Each roller of a mecanum wheel turns on a fixed pin between two sheet-metal tabs. Please design the pin.

The roller is 45 mm long and has a bearing of 4 mm bore and 4 mm width flush with each end. The tabs' inner faces are 47 mm apart, they are 1.5 mm thick, and each has a 5.1 mm hole. The roller is set in place first, and the pin then goes in through a tab. An M2.5 screw closes each end. Its 5 mm collar fills the tab's hole and seats on the pin, and its thread reaches 5 mm in. The two collars must leave the roller 0.3 mm of end float.

The load is 41 N across, at worst right over one bearing, and 42 N along. The wheels run indoors and pick up dust. 12,000 a year.

The pin has to pass through both bearings after the roller is in place, so it is plain from end to end. I make it 3.98 mm in diameter, so the inner rings slide on, and an error in length can preload them only if it uses up the 0.3 mm of end float between the collars. The length is 45 + 0.3 = 45.3 mm, which sets the end float by itself.

303 stainless turns cleanly and needs no coating, which would upset the fit. Each end is faced, drilled and tapped M2.5, 6 mm deep, for the screw's 5 mm. A counterbore of 2.6 × 0.8 mm clears the screw's thread run-out, so the collar seats flat. Centreless grinding then finishes the outside.

With the 41 N over one bearing, 3.75 mm from the tab's middle, it bends the pin with about 142 N·mm. In the tapped section that gives 142 / 5.2 = 27 MPa, which leaves ample room for the push along the pin.

CAD program (FreeCAD, mm):

```python
"""Roller axle. A plain ground pin: it goes in through a tab, and both inner rings slide on it."""

from math import radians, tan
import FreeCAD as App
import Part
from FreeCAD import Vector

ROLLER_L = 45
ROLLER_BEARING = (4, 9, 4)  # 684: bore, outside, width
ROLLER_FLOAT = 0.3
AXLE_D = ROLLER_BEARING[0] - 0.02
AXLE_L = ROLLER_L + ROLLER_FLOAT
AXLE_THREAD, AXLE_DRILL, AXLE_MOUTH = 6, 7.5, (2.6, 0.8)  # depths, and a counterbore for the thread's run-out


def drill_point(d):
    return d / 2 / tan(radians(59))


def tapped_hole(d, core, thread, depth, z, way):
    """Blind tapped hole from z, along +Z (way 1) or -Z (way -1)."""
    start, along = Vector(0, 0, z), Vector(0, 0, way)
    hole = Part.makeCylinder(d / 2, thread, start, along)
    drill = Part.makeCylinder(core / 2, depth, start, along)
    point = Part.makeCone(core / 2, 0, drill_point(core), start + along * depth, along)
    return hole.multiFuse([drill, point]).removeSplitter()


half, r, mouth = AXLE_L / 2, AXLE_D / 2, AXLE_MOUTH[0] / 2
axle = Part.makeCylinder(r, AXLE_L - 2 * 0.4, Vector(0, 0, 0.4 - half))
axle = axle.multiFuse([
    Part.makeCone(r - 0.15, r, 0.4, Vector(0, 0, -half)),
    Part.makeCone(r, r - 0.15, 0.4, Vector(0, 0, half - 0.4)),
]).removeSplitter()
for way in (1, -1):
    axle = axle.cut(Part.makeCylinder(mouth, AXLE_MOUTH[1], Vector(0, 0, way * half), Vector(0, 0, -way)))
    axle = axle.cut(tapped_hole(2.5, 2.05, AXLE_THREAD, AXLE_DRILL, way * half, -way))

result = axle.removeSplitter()
Part.show(result)
```
